- Closes the back of a bench pipetting robot and holds its connections.
- Datum: x from machine centre, z from the bench.
- Side frames: outer faces x = ±650, z = 20 to 868.5, M4 threads at x = ±645, z = 60, 450, 830.
- Three shelves: M4 threads at x = ±150, z = 412, 603, 785.
- Mains inlet, body 27 x 47 mm, at (550, 680); USB socket, 27 x 31 mm, at (-560, 680). Each has M3 screws 20 mm to either side.
- Earth terminal, M4, at (600, 720).
- Power supply, shedding about 40 W, behind x = 360; controller behind x = -400. Both need air around z = 700.
- Water tube in a 12 mm grommet at (0, 630); drain hose in a 20 mm grommet at (60, 560).
- Gear rack on the inside: M4 threads at z = 126, x = 0, ±300, ±600, adjustable by 0.5 mm. Its pinion pushes with 30 N.
- Arm drives push the frames sideways with 60 N.
- 300 a year.

One flat sheet of 1.5 mm steel, 1,300 x 848.5 mm, does this job. Twelve screws hold it to frames and shelves, so it needs no flanges of its own, and laser cutting makes every opening in one setting. Fixed along both frames, the sheet also braces them against the arms' 60 N, because it is stiff in its own plane. Steel can be bonded to earth, which matters beside a mains inlet.

The two socket openings leave 0.5 mm round each body. An M3 thread in 1.5 mm sheet would have three turns, so the sockets' screw holes are 4.2 mm, for clinch nuts.

Behind the supply and behind the controller are 14 upright slots each, 80 x 4 mm. Each group opens about 4,400 mm² to the air, and 4 mm is too narrow for a finger.

The rack's holes are 5.5 mm for M4 screws. That allows 0.75 mm each way to set the mesh before tightening. The other screw holes are 4.5 mm.

The model, in FreeCAD:

```python
"""Rear wall."""

import FreeCAD as App
import Part
from FreeCAD import Vector

RIGHT = Vector(1, 0, 0)
BACK = Vector(0, 1, 0)
SIDES = (-1, 1)
CLEAR = {2: 2.4, 2.5: 2.9, 3: 3.4, 4: 4.5, 5: 5.5}
CLINCH = {3: 4.2, 4: 5.4, 6: 8.7}  # holes for self-clinching nuts
FLOAT_HOLE = 5.5
GROMMET_D = 12
INNER = 640
FRAME_T = 10
SKIN = 1.5
OUTER = INNER + FRAME_T
FOOT_H = 20
TOP = 870
HOUSE_Y, REAR_Y = 500, 763
X_SHELF, PUMP_SHELF, CHAIN_SHELF = (580, 425), (HOUSE_Y + SKIN, 616), (HOUSE_Y + SKIN, 798)  # front edge, top face
SHELVES = (X_SHELF, PUMP_SHELF, CHAIN_SHELF)
SHELF_DROP = 13
DUCT_D = 20
BEZEL_X = (-150, 150)
WALL_Z = (60, 450, 830)
BOARD_AT = (-400, 670)
SUPPLY_AT = (360, 660)
BAY_DRAIN = (60, 720)
BAY_DRAIN_Z = 560
SOCKET_W = 27
INLET_H = 47
USB_H = 31
INLET_AT, USB_AT, HOSE_AT, EARTH_AT, SOCKET_EARS = (550, 680), (-560, 680), (0, 630), (600, 720), 20
RAIL_X = (-600, -300, 0, 300, 600)
X_RACK_HOLE = 6
READER_RACK_Z = 120


def on_y(y, points, lift=0):
    return [Vector(x, y, z + lift) for x, z in points]


def pair(centre, offset):
    return [centre + offset * s for s in SIDES]


def drill(d, depth, normal, points):
    return [Part.makeCylinder(d / 2, depth, p, normal * -1) for p in points]


def socket(at, width, height, radius):
    x, z = at
    box = Part.makeBox(width, SKIN, height, Vector(x - width / 2, REAR_Y, z - height / 2))
    return box.makeFillet(radius, [e for e in box.Edges if abs(e.Length - SKIN) < 1e-6])


def slot(x, y, z, length, width):
    r = width / 2
    h = length / 2 - r
    a, b = Vector(x - r, y, z - h), Vector(x - r, y, z + h)
    c, d = Vector(x + r, y, z + h), Vector(x + r, y, z - h)
    wire = Part.Wire([
        Part.LineSegment(a, b).toShape(),
        Part.Arc(b, Vector(x, y, z + h + r), c).toShape(),
        Part.LineSegment(c, d).toShape(),
        Part.Arc(d, Vector(x, y, z - h - r), a).toShape(),
    ])
    return Part.Face(wire).extrude(BACK * -SKIN)


def wall_screws():
    return [(s * (INNER + FRAME_T / 2), z) for s in SIDES for z in WALL_Z] + [(x, z - SHELF_DROP) for _, z in SHELVES for x in BEZEL_X]


y = REAR_Y + SKIN
plate = Part.makeBox(2 * OUTER, SKIN, TOP - SKIN - FOOT_H, Vector(-OUTER, REAR_Y, FOOT_H))

cuts = [socket(at, SOCKET_W + 1, height + 1, 1) for at, height in ((INLET_AT, INLET_H), (USB_AT, USB_H))]
cuts += [slot(x + (i - 6.5) * 14, y, 700, 80, 4) for x in (SUPPLY_AT[0], BOARD_AT[0]) for i in range(14)]  # vents
cuts += drill(CLEAR[4], SKIN, BACK, on_y(y, wall_screws() + [EARTH_AT]))
cuts += drill(FLOAT_HOLE, SKIN, BACK, [Vector(x, y, READER_RACK_Z + X_RACK_HOLE) for x in RAIL_X])
cuts += drill(DUCT_D, SKIN, BACK, [Vector(BAY_DRAIN[0], y, BAY_DRAIN_Z)])
cuts += drill(CLINCH[3], SKIN, BACK, [ear for at in on_y(y, [INLET_AT, USB_AT]) for ear in pair(at, RIGHT * SOCKET_EARS)])
cuts += drill(GROMMET_D, SKIN, BACK, on_y(y, [HOSE_AT]))

result = plate.cut(cuts)
Part.show(result)
```
